Two planet gears of a car differential turn on this shaft, and the case drives it round by its ends. Please design it for 946 N m lasting and 2,208 N m peaks at the case.

From the middle of the shaft, each planet's 17 mm bore covers 21.5 to 37.3 mm, and the teeth load it at 26 mm. A dished washer follows, out to 40 mm. The case wall, also bored 17 mm, runs from 40 to 50 mm, and nothing may stand out of it. On one side a 5 mm pin, parallel to the axle, crosses the shaft 44.5 mm from the middle and keeps it in place.

The planets turn on the shaft only in bends, slowly and under full load. There is no pumped oil, only what splashes inside the case, at up to 130 °C. The yearly number is 20,000.

Slow sliding under load needs a hard, smooth surface, and the bending needs a tough core. So the shaft is 16MnCr5, turned from bar, drilled and milled, then carburised, ground and phosphated.

It is 16.95 mm across, 0.05 mm free in the planets. Each end takes 946 / 2 / 0.045 = 10.5 kN from the wall, 19 mm from the tooth load. Taken as point forces, that bends the shaft to about 420 MPa, and to about 980 at the peak, so the peak needs a test.

Two flats, 15 mm apart, face along the axle. The load acts across the axle, so they only narrow the loaded width from 17 to 15 mm. They are 77 mm long: oil enters them in the open middle of the shaft, between the planets, and they end 1.2 mm beyond the planets, under the washers, and short of the wall, which keeps its full bearing.

At 99 mm long the shaft stays inside the case. Chamfers of 1 mm help it in, and one 5 mm cross hole takes the pin.

The model, in CadQuery:

```python
"""Cross shaft."""

import cadquery as cq

SHAFT_D = 17
PIN_X = 44.5
PIN_D = 5
SHAFT_L = 99
FLATS = 15
FLAT_L = 77
SHAFT_R = SHAFT_D / 2 - 0.025
CROSS_SHAFT = [(0, -SHAFT_L / 2), (SHAFT_R - 1, -SHAFT_L / 2), (SHAFT_R, 1 - SHAFT_L / 2), (SHAFT_R, SHAFT_L / 2 - 1), (SHAFT_R - 1, SHAFT_L / 2), (0, SHAFT_L / 2)]

shaft = cq.Workplane("XZ").polyline(CROSS_SHAFT).close().revolve(360, (0, 0, 0), (0, 1, 0))

pin_hole = cq.Workplane("YZ", origin=(0, 0, PIN_X)).circle(PIN_D / 2).extrude(10, both=True)

flats = (
    cq.Workplane("XY")
    .rarray(FLATS + 4, 1, 2, 1)
    .box(4, 2 * SHAFT_D, FLAT_L)
    .edges("|Y")
    .fillet(1)
)

result = shaft.cut(pin_hole).cut(flats)
```
